Lower half of a cordless pool cleaner: it carries the wheels and collects the dirt. Datum: body centre on the pool floor; x along, y across, z up, in mm.

- A dome sits on it at z 66; the outline follows the dome's rim. Notches in the dome, of 14.4 radius round the axles, fit over the axle bosses.
- Two 8 mm axles, 294 long, at x ±125, z 60. The 120 mm wheels fill y 120 to 152.
- A filter frame, 222 x 218.5, rests at z 63.5; its lip, 215.8 long, reaches down to z 57.5. At least 1.5 litres of dirt must fit below it.
- Two inlet flaps open upward, each for a 110 x 20 opening; three 4 mm studs, 47 apart, 19 from its centre line, grip a 2.5 wall.
- Four drain flaps open downward: 48 x 14, studs 16 apart, 16 from the centre line.
- Two drain meshes, 56 x 22 and 0.3 thick, are welded into the tray floor over its drains and keep the dirt in.
- Two latch hooks, 50 wide and centred on x 0, reach in to y ±138.5 with their tops at z 38.75. One may lift with 140 N.
- Two brush strips, 104 x 10, backs up to z 18.5, 2.9 x 13 tapping screws 92 apart.
- Chlorinated water; 50,000 a year.

One piece has to be tray, chassis and catch, and 50,000 a year pays for a mould, so I make it in ABS with 2.5 mm walls. Two slides form the axle bosses.

Cross walls at x ±110 close off a tray of about 2 litres and carry the filter frame. The axles pass outside them, through 8.2 mm holes in bosses on the side walls, so they don't cross the dirt.

The floor's underside is at z 15, but the inlet mouths reach down to z 10, nearer the sand. Each inlet rises as a chimney to z 35. The flap lies on top, 17.5 mm above the tray floor, and dirt settles below it until it lies that deep. Two drains empty the tray and two the end bays.

The latch ledge is the lower edge of an apron at z 39, about 2.5 mm thick there. A 50 mm hook bears on it with 140 / 125 = 1.1 MPa. A recess behind it leaves room for fingers, and ramps on its face lead the hook under.

CAD program (CadQuery, mm):

```python
"""Base."""

import math
import cadquery as cq

WALL = 2.5
DRAFT = 1
FINE = 0.5  # draft of ribs, bores and deep walls
PLAY = 0.25  # running play of moulded pieces
SEAM = 66  # where the white dome meets the black base
BODY_X, BODY_Y, BODY_TOP = 184, 108, 227.5  # half length, half width and crown
BODY_FULLNESS = 3  # of the plan: 2 is an ellipse
BODY_ROWS = [(48, 185), (66, 184), (85, 183), (104, 182), (122, 180), (141, 176.5), (159, 169.5), (178, 156), (195, 135), (206, 116), (214, 97), (221.5, 68), (225.5, 42), (227, 22)]  # height, half length
ARCH_Z = 56  # centre of the fender arches
LIP_Y = 145.5
FENDER_OUTSIDE = [(150, 73.8), (145, 75), (130, 78), (112, 79), (92, 76.5), (72, 66), (58, 48)]  # y, radius
FENDER_INSIDE = [(150, 70), (145, 71), (130, 74.5), (112, 76), (92.5, 73.5), (74, 64), (60.5, 46.5)]
BLEND = 24  # between fender and dome
SIDE_Y = 112  # back wall of the wheel wells
BAY_X = 45.5  # half length of the latch bay
AXLE_X = 125
AXLE_Z = 60
AXLE_D = 8
HUB_R, HUB_END = 14, 116.6  # axle boss on the base
FLOOR = 15  # underside
BOW = [(66, 0, 2), (57, 0.5, 4), (48, 1.5, 9), (39.5, 3.5, 18), (31.5, 7, 30), (25, 12, 46), (20.5, 18.5, 62), (17.5, 26, 71), (15, 34, 73)]  # height, set-back, slope of the end walls
BUMPER_X = 175  # where the bumper corners end behind the tyres
CHEEK_Z, CHEEK_X, CHEEK_FOOT = 23, 54.5, 61
APRON_Y, APRON_Z = 141.5, 39  # the ledge that the latch hooks under
BEVEL_X, BEVEL_Y, BEVEL_ANGLE = 39, 133, 54  # leads a hanging latch's hook over the apron
RAMPS, RAMP_W, RAMP_L, RAMP_ANGLE = (-20, -10, 0, 10, 20), 1.6, 3, 33  # lead it under the ledge
TRAY_X = 110  # cross walls of the debris tray
INLET_X, INLET_Y, INLET_W, INLET_L, INLET_LIP, INLET_TOP = 58, 35, 20, 110, 10, 35
END_DRAIN, TRAY_DRAIN, DRAIN_W, DRAIN_L, DRAIN_LAP = (135, 0), (80, -65), 14, 48, 4
STUD_D = 4
STUD_SET = 9
CHANNEL_W, CHANNEL_TOP = 11, 18.5
BRUSH_Y = 54
BRUSH_HOLES = 92
FILTER_LIP = 6
FILTER_RESTS = (22, 92)
MESH_SIZE = (208, 211, 0.3)
PILOT_29 = 2.3


def lean(height, draft=DRAFT):
    return height * math.tan(math.radians(draft))


def post(at, d, z0, z1, draft=FINE):
    """A boss or core pin, d across at z0, that thins toward z1."""
    high = abs(z1 - z0)
    foot, way = cq.Vector(*at, z0), cq.Vector(0, 0, z1 - z0)
    if draft:
        return cq.Workplane(obj=cq.Solid.makeCone(d / 2, d / 2 - lean(high, draft), high, foot, way))
    return cq.Workplane(obj=cq.Solid.makeCylinder(d / 2, high, foot, way))


def block(x0, x1, y0, y1, z0, z1, r=0, draft=FINE):
    """A wall, rib or pocket of that size at z0, with corner radius r, that thins toward z1."""
    if draft < 0:
        more = lean(abs(z1 - z0), -draft)
        return block(min(x0, x1) - more, max(x0, x1) + more, min(y0, y1) - more, max(y0, y1) + more, z1, z0, r and r + more, -draft)
    outline = cq.Sketch().rect(abs(x1 - x0), abs(y1 - y0))
    if r:
        outline = outline.vertices().fillet(r).reset()
    plane = cq.Plane(((x0 + x1) / 2, (y0 + y1) / 2, z0), (1, 0, 0), (0, 0, z1 - z0))
    return cq.Workplane(plane).placeSketch(outline).extrude(abs(z1 - z0), taper=draft)


def turned(*outline):
    """A ring or pin about the axle from its (radius, y) outline."""
    return (
        cq.Workplane("YZ", origin=(AXLE_X, 0, AXLE_Z))
        .polyline([(y, -r) for r, y in outline])
        .close()
        .revolve(360, (0, 0, 0), (1, 0, 0))
    )


def group(*shapes):
    return cq.Workplane().newObject([solid for shape in shapes for solid in shape.vals()])


def both(*shapes):
    """The shapes at the two ends, or the two sides."""
    return group(*shapes, *(shape.rotate((0, 0, 0), (0, 0, 1), 180) for shape in shapes))


def four(*shapes):
    return both(*shapes, *(shape.mirror("YZ") for shape in shapes))


def polar(r, angle):
    return r * math.cos(math.radians(angle)), r * math.sin(math.radians(angle))


def plan(half_x, half_y, z):
    """A level section of the dome."""
    ways = [polar(1, 15 * k) for k in range(24)]
    reach = [(abs(c) ** BODY_FULLNESS + abs(s) ** BODY_FULLNESS) ** (-1 / BODY_FULLNESS) for c, s in ways]
    points = [cq.Vector(half_x * r * c, half_y * r * s, z) for (c, s), r in zip(ways, reach)]
    return cq.Wire.assembleEdges([cq.Edge.makeSpline(points, periodic=True, parameters=list(range(25)))])


def fender(rows):
    return (
        cq.Workplane("YZ")
        .spline([(y, -r) for y, r in rows])
        .lineTo(rows[-1][0], 0)
        .lineTo(rows[0][0], 0)
        .close()
        .revolve(360, (0, 0, 0), (1, 0, 0))
    )


def is_blend(edge):
    box = edge.BoundingBox()
    return edge.geomType() == "BSPLINE" and min(box.xlen, box.ylen, box.zlen) > BLEND


def skin(wall):
    """The dome with its four fenders blended in; with a wall, the room under it."""
    squat = 1 - wall / (BODY_TOP - SEAM)
    pod = fender(FENDER_INSIDE if wall else FENDER_OUTSIDE)
    dome = cq.Solid.makeLoft([plan((BODY_X - wall) * x / BODY_X, (BODY_Y - wall) * x / BODY_X, SEAM + (z - SEAM) * squat) for z, x in BODY_ROWS])
    return (
        cq.Workplane(obj=dome)
        .union(both(*(pod.translate((x, 0, ARCH_Z)) for x in (AXLE_X, -AXLE_X))))
        .cut(cq.Workplane(origin=(0, 0, ARCH_Z + 2)).rect(1000, 1000).extrude(-200))
        .edges()
        .filter(is_blend)
        .fillet(BLEND + wall)
    )


def hull(wall):
    """The base's end walls and floor, which carry the dome's outline on downward; with a wall, the room in them."""
    dome = skin(wall).val()
    across = [0, 12, 24, 34, 41, 47, 53, 59, 65, 72, 80, 90, 102, 116, 130, 142, 149 + wall / 5]
    reach = []
    for y in across:
        ray = cq.Edge.makeLine(cq.Vector(0, y + 0.01, SEAM), cq.Vector(300, y + 0.01, SEAM))
        reach.append(max(v.X for v in ray.intersect(dome).Vertices()))
    line = [(x, -y) for x, y in zip(reach[:0:-1], across[:0:-1])] + list(zip(reach, across))
    sections = []
    for z, back, slope in BOW:
        inward, upward = polar(wall, slope)
        back, z = back + inward - wall, FLOOR + wall if z == FLOOR else z + upward
        end = cq.Edge.makeSpline([cq.Vector(x - back, y, z) for x, y in line], parameters=[y for _, y in line])
        other = end.rotate(cq.Vector(0, 0, 0), cq.Vector(0, 0, 1), 180)
        sections.append(
            cq.Wire.assembleEdges(
                [
                    end,
                    cq.Edge.makeLine(end.endPoint(), other.startPoint()),
                    other,
                    cq.Edge.makeLine(other.endPoint(), end.startPoint()),
                ]
            )
        )
    return cq.Workplane(obj=cq.Solid.makeLoft(sections))


def between_wheels(wall):
    """What lies between the two wheel wells of one side."""
    foot_z = CHEEK_Z - bool(wall)
    return (
        cq.Workplane("XZ", origin=(0, SIDE_Y - 2, 0))
        .moveTo(CHEEK_X - wall, SEAM + 1)
        .lineTo(CHEEK_X + 0.3 - wall, ARCH_Z - 6)
        .tangentArcPoint((CHEEK_FOOT - wall * 1.1, foot_z), relative=False)
        .lineTo(0, foot_z)
        .lineTo(0, SEAM + 1)
        .close()
        .extrude(-40)
        .mirror("YZ", union=True)
    )


def stud_places(length):
    return [y * (length / 2 - 8) for y in (-1, 0, 1)]


INLET_STUD_X, DRAIN_STUD_X = INLET_X + INLET_W / 2 + STUD_SET, -DRAIN_W / 2 - STUD_SET
BRUSH_SCREWS = [(0, side * BRUSH_Y + end * BRUSH_HOLES / 2) for side in (1, -1) for end in (1, -1)]


def axle_boss():
    inside, face = SIDE_Y - WALL, SIDE_Y + 0.3
    return turned((0, inside), (HUB_R, inside), (HUB_R, face), (HUB_R - 0.1, HUB_END), (HUB_R - 2, HUB_END), (HUB_R - 2.1, face), (6.6, face), (6.5, HUB_END), (0, HUB_END))


def axle_hole():
    r = (AXLE_D + 0.2) / 2
    return turned((0, SIDE_Y - 4), (r, SIDE_Y - 4), (r, HUB_END - 0.5), (r + 0.5, HUB_END), (r + 0.5, HUB_END + 1), (0, HUB_END + 1))


def apron_bevel(wall):
    """What lies over the slope at the top of the apron; with a wall, over the back of that slope."""
    slope = cq.Plane((0, BEVEL_Y, SEAM), (1, 0, 0), (0, *polar(1, 90 - BEVEL_ANGLE)))
    over = cq.Workplane(slope).workplane(offset=-wall).box(120, 80, 40 + wall, centered=(True, True, False))
    return block(-BEVEL_X - wall, BEVEL_X + wall, BEVEL_Y - 8, LIP_Y + 2, SEAM + 1, APRON_Z, draft=FINE).intersect(over)


def apron_ramp(x):
    return (
        cq.Workplane("YZ", origin=(x, 0, 0))
        .polyline([(APRON_Y - 1, APRON_Z), (APRON_Y, APRON_Z), (APRON_Y + RAMP_L, APRON_Z + lean(RAMP_L, RAMP_ANGLE)), (APRON_Y + RAMP_L + 0.2, SEAM - 5), (APRON_Y - 1, SEAM - 5)])
        .close()
        .extrude(RAMP_W, both=True)
        .intersect(block(x - RAMP_W / 2, x + RAMP_W / 2, SIDE_Y, LIP_Y + 9, APRON_Z - 1, SEAM, draft=-FINE))
    )


def drain_holes():
    ports = [block(-DRAIN_W / 2, DRAIN_W / 2, y - DRAIN_W / 2, y + DRAIN_W / 2, FLOOR - 0.1, FLOOR + WALL + 1, 2, -DRAFT) for y in (0, (DRAIN_L - DRAIN_W) / 2, (DRAIN_W - DRAIN_L) / 2)]
    return [*ports, *(post((DRAIN_STUD_X, y), STUD_D, FLOOR - 1, FLOOR + WALL + 1, 0) for y in stud_places(DRAIN_L))]


def make_base():
    deck, x0, x1, y0, y1 = FLOOR + WALL, INLET_X - INLET_W / 2, INLET_X + INLET_W / 2, INLET_Y - INLET_L / 2, INLET_Y + INLET_L / 2
    room = (
        hull(WALL)
        .cut(both(block(-220, 220, SIDE_Y - WALL, SIDE_Y, SEAM + 1, FLOOR - 1, draft=-FINE)))  # side walls
        .cut(both(block(TRAY_X - 1.8, TRAY_X, -SIDE_Y + 1, SIDE_Y - 1, SEAM - WALL, FLOOR, draft=-FINE)))  # cross walls of the tray
        .cut(four(*(block(x, x + 1.4, SIDE_Y - 7, SIDE_Y - 1, SEAM - WALL - FILTER_LIP, FLOOR, draft=-FINE) for x in FILTER_RESTS)))  # ribs under the filter
    )
    cheeks = between_wheels(0).intersect(block(-100, 100, -LIP_Y, LIP_Y, SEAM, FLOOR))
    base = (
        hull(0)
        .intersect(block(-220, 220, -LIP_Y, LIP_Y, SEAM, FLOOR - 1))
        .cut(room)
        .cut(both(block(-BUMPER_X, BUMPER_X, SIDE_Y + lean(SEAM - FLOOR + 1, FINE), LIP_Y + 9, FLOOR, CHEEK_Z + 2, draft=-FINE)))  # the floor ends at the wheel wells
        .union(both(cheeks))
        .cut(four(between_wheels(WALL).intersect(block(BAY_X + WALL, 80, SIDE_Y, LIP_Y - WALL, SEAM + 0.5, FLOOR, draft=-FINE))))  # cheeks cored out
        .cut(both(block(-BAY_X, BAY_X, SIDE_Y, APRON_Y - 2.7, SEAM - WALL, FLOOR - 1, draft=-FINE).cut(apron_bevel(WALL))))  # finger recess
        .cut(both(block(WALL - CHEEK_FOOT, CHEEK_FOOT - WALL, SIDE_Y - lean(SEAM - CHEEK_Z, FINE), LIP_Y, CHEEK_Z, FLOOR - 1, draft=-FINE)))
        .cut(both(block(-BAY_X, BAY_X, APRON_Y + PLAY, LIP_Y + 9, SEAM + 1, FLOOR - 1, draft=-FINE)))  # latch bay
        .cut(both(block(-BAY_X - 0.1, BAY_X + 0.1, APRON_Y - 6, APRON_Y + 2, APRON_Z, FLOOR - 1, draft=-FINE)))  # the apron's lower edge is the catch
        .union(both(*(apron_ramp(x) for x in RAMPS)))
        .cut(both(apron_bevel(0)))
        .cut(four(post((BAY_X / 2, (SIDE_Y + APRON_Y) / 2), 4, SEAM - WALL - 0.1, SEAM + 1)))  # let the air out of the recess
        .union(four(axle_boss()))
        .cut(four(axle_hole()))
    )
    guide = (  # guides that lead the dome on
        cq.Workplane("YZ", origin=(AXLE_X + 32, 0, 0))
        .polyline([(SIDE_Y - 8, deck - 0.5), (SIDE_Y - 2, deck - 0.5), (SIDE_Y - 2, SEAM), (SIDE_Y - 2.3, SEAM), (SIDE_Y - 2.4, SEAM + 3), (SIDE_Y - 4.5, SEAM + 7), (SIDE_Y - 6.5, SEAM + 7)])
        .close()
        .extrude(3, both=True)
        .intersect(block(AXLE_X + 30.8, AXLE_X + 33.2, 0, LIP_Y, FLOOR, SEAM + 8))
    )
    base = base.union(four(guide))
    # brush channel
    base = (
        base.union(block(-CHANNEL_W / 2 - WALL, CHANNEL_W / 2 + WALL, -SIDE_Y + 1.5, SIDE_Y - 1.5, deck - 1, CHANNEL_TOP + WALL, draft=DRAFT))
        .cut(block(-CHANNEL_W / 2, CHANNEL_W / 2, -SIDE_Y - 2, SIDE_Y + 2, FLOOR - 0.1, CHANNEL_TOP, draft=DRAFT))
        .union(group(*(post(at, 6.4, CHANNEL_TOP + 1, CHANNEL_TOP + 12) for at in BRUSH_SCREWS)))
        .cut(group(*(post(at, PILOT_29, CHANNEL_TOP - 0.1, CHANNEL_TOP + 10) for at in BRUSH_SCREWS)))
    )
    # inlets: a lip near the pool's floor, a chimney that keeps the dirt in, and a hollow step for the flap's studs
    base = (
        base.union(both(block(x0 - WALL, x1 + WALL, y0 - WALL, y1 + WALL, FLOOR + 1, INLET_LIP, 5, DRAFT)))
        .union(both(block(x0 - 3, INLET_STUD_X + 7, y0 - 3, y1 + 3, deck - 1, INLET_TOP, 5)))
        .cut(both(block(x0, x1, y0, y1, INLET_TOP + 1, INLET_LIP - 1, 3, -FINE)))
        .cut(both(block(x1 + 3, INLET_STUD_X + 4.5, y0 - 0.5, y1 + 0.5, FLOOR - 0.1, INLET_TOP - WALL, 2)))
        .cut(both(*(post((INLET_STUD_X, INLET_Y + y), STUD_D, INLET_TOP + 1, INLET_TOP - 4, 0) for y in stud_places(INLET_L))))
    )
    # drains in the end bays and in the tray, where a mesh lies in a seat over each
    x, y = DRAIN_W / 2 + DRAIN_LAP + PLAY, DRAIN_L / 2 + DRAIN_LAP + PLAY
    return (
        base.cut(both(*(hole.translate((*at, 0)) for at in (END_DRAIN, TRAY_DRAIN) for hole in drain_holes())))
        .cut(both(block(-x, x, -y, y, deck - MESH_SIZE[2], deck + 1, 4, -DRAFT).translate((*TRAY_DRAIN, 0))))
    )


result = make_base()
```
